- Function: carry the user's tooling on a linear stage, while a steel dust strip passes through it lengthwise.
- Datum: centre of the underside, x along the travel.
- Below: a fin, 72 × 28, with M5 threads at (±12, ±7) and 4 mm dowels at (0, ±8) standing out 4 mm.
- Tooling: six M6 threads at height 17, at x = 0 and ±37, y = ±31.5.
- Strip: 40 wide, underside at 7.5 in the middle. From about x = ±25 it curves down, reaching −1 near ±63.5.
- Ramps under the strip: x = 22.5 to 37 on both sides, 38 wide.
- End caps bear at x = ±52.5, with M4 screws at y = ±31.5, height 10.5. A loose cover, 50 wide, closes the top between the M6 rows.
- Room: 80 wide; the body lies 1 mm below.
- Load: 400 N down on any M6 hole, 1,360 N along.
- 600 a year.

The strip needs a clear way through, yet both rows of tooling holes must stay stiffly joined. The answer is an H: two ribs, 13.2 mm wide and 17 mm high, with a floor between them only 44 mm long.

The floor is 7 mm thick, 0.5 mm below the strip. With 400 N on a row's middle hole, 17.5 mm outside the fin, it bends at 7,000 / (44 × 7² / 6) = 19 MPa. On an end hole the load also twists it, at about 400 × 37 / (0.3 × 44 × 7²) = 23 MPa. Its M5 screws are countersunk to keep out of the strip's way.

Beyond the floor the channel is open below, so that the strip can come up over the ramps. It is 50.6 mm wide, to take the 50 mm cover. The M6 threads are 10 mm deep.

The piece is milled from 6061: ribs, channel and upright holes from above, underside second, then the M4 holes from each end. Two dowels fix its angle to the travel.

The model, in build123d:

```python
"""Table."""

from build123d import *

LEAD_IN = 0.5  # chamfer of a seat, where no other is given
PITCH = {3: 0.5, 4: 0.7, 5: 0.8, 6: 1.0}
CLEARANCE = {3: 3.4, 4: 4.5, 5: 5.5}
SUNK_HEAD = {3: (6.72, 2), 5: (11.2, 3)}  # ISO 10642: head and key
DOWEL_SLIP = 4.02
CARRIAGE_W = 77
CARRIAGE_Z = (73, 90)
TABLE_L = 105
CHANNEL_W = 50.6
RIB_Y = 31.5
LOAD_PITCH = 37
CAP_SCREW_Z = 83.5
LOAD_THREAD, CAP_THREAD = 10, 7.5
FLOOR_L, FLOOR_T, FLOOR_R = 44, 7, 5  # the table's floor, which the strip passes over
TABLE_SCREWS = [(x, y) for x in (-12, 12) for y in (-7, 7)]
TABLE_DOWELS = [(0, -8), (0, 8)]
LOAD_HOLES = [(x, y) for y in (-RIB_Y, RIB_Y) for x in (-LOAD_PITCH, 0, LOAD_PITCH)]
CARRIAGE_H = CARRIAGE_Z[1] - CARRIAGE_Z[0]
UP = (Align.CENTER, Align.CENTER, Align.MIN)
DOWN = (Align.CENTER, Align.CENTER, Align.MAX)


def drilled(diameter, depth):
    Cylinder(diameter / 2, depth, align=DOWN, mode=Mode.SUBTRACT)


def tapped(size, depth):
    drilled(size, depth)
    drilled(size - PITCH[size], depth + 3 * PITCH[size])


def seat(diameter, depth, lead=LEAD_IN):
    drilled(diameter, depth)
    Cone(diameter / 2, diameter / 2 + lead, lead, align=DOWN, mode=Mode.SUBTRACT)


def countersunk(size, depth):
    seat(CLEARANCE[size], depth, (SUNK_HEAD[size][0] - CLEARANCE[size]) / 2)


def level(z, way=1):
    """The plane at height z, looking up or down, with x as the piece's."""
    return Plane((0, 0, z), x_dir=(1, 0, 0), z_dir=(0, 0, way))


def across(x, way=1):
    """The plane square to the travel at x, looking along it or against it, with v upward."""
    return Plane((x, 0, 0), x_dir=(0, way, 0), z_dir=(way, 0, 0))


with BuildPart() as table:
    Box(TABLE_L, CARRIAGE_W, CARRIAGE_H, align=UP)
    with Locations((0, 0, FLOOR_T)):
        Box(TABLE_L, CHANNEL_W, CARRIAGE_H, align=UP, mode=Mode.SUBTRACT)
    with BuildSketch():
        with GridLocations(FLOOR_L + TABLE_L, 0, 2, 1):
            RectangleRounded(TABLE_L, CHANNEL_W, FLOOR_R)  # the strip rises through these
    extrude(amount=FLOOR_T, mode=Mode.SUBTRACT)
    with Locations(level(CARRIAGE_H)), Locations(*LOAD_HOLES):
        tapped(6, LOAD_THREAD)
    with Locations(level(FLOOR_T)):
        with Locations(*TABLE_SCREWS):
            countersunk(5, FLOOR_T)
        with Locations(*TABLE_DOWELS):
            drilled(DOWEL_SLIP, FLOOR_T)
    with Locations(across(-TABLE_L / 2, -1), across(TABLE_L / 2)):
        with Locations(*[(y, CAP_SCREW_Z - CARRIAGE_Z[0]) for y in (-RIB_Y, RIB_Y)]):
            tapped(4, CAP_THREAD)

result = table.part
```
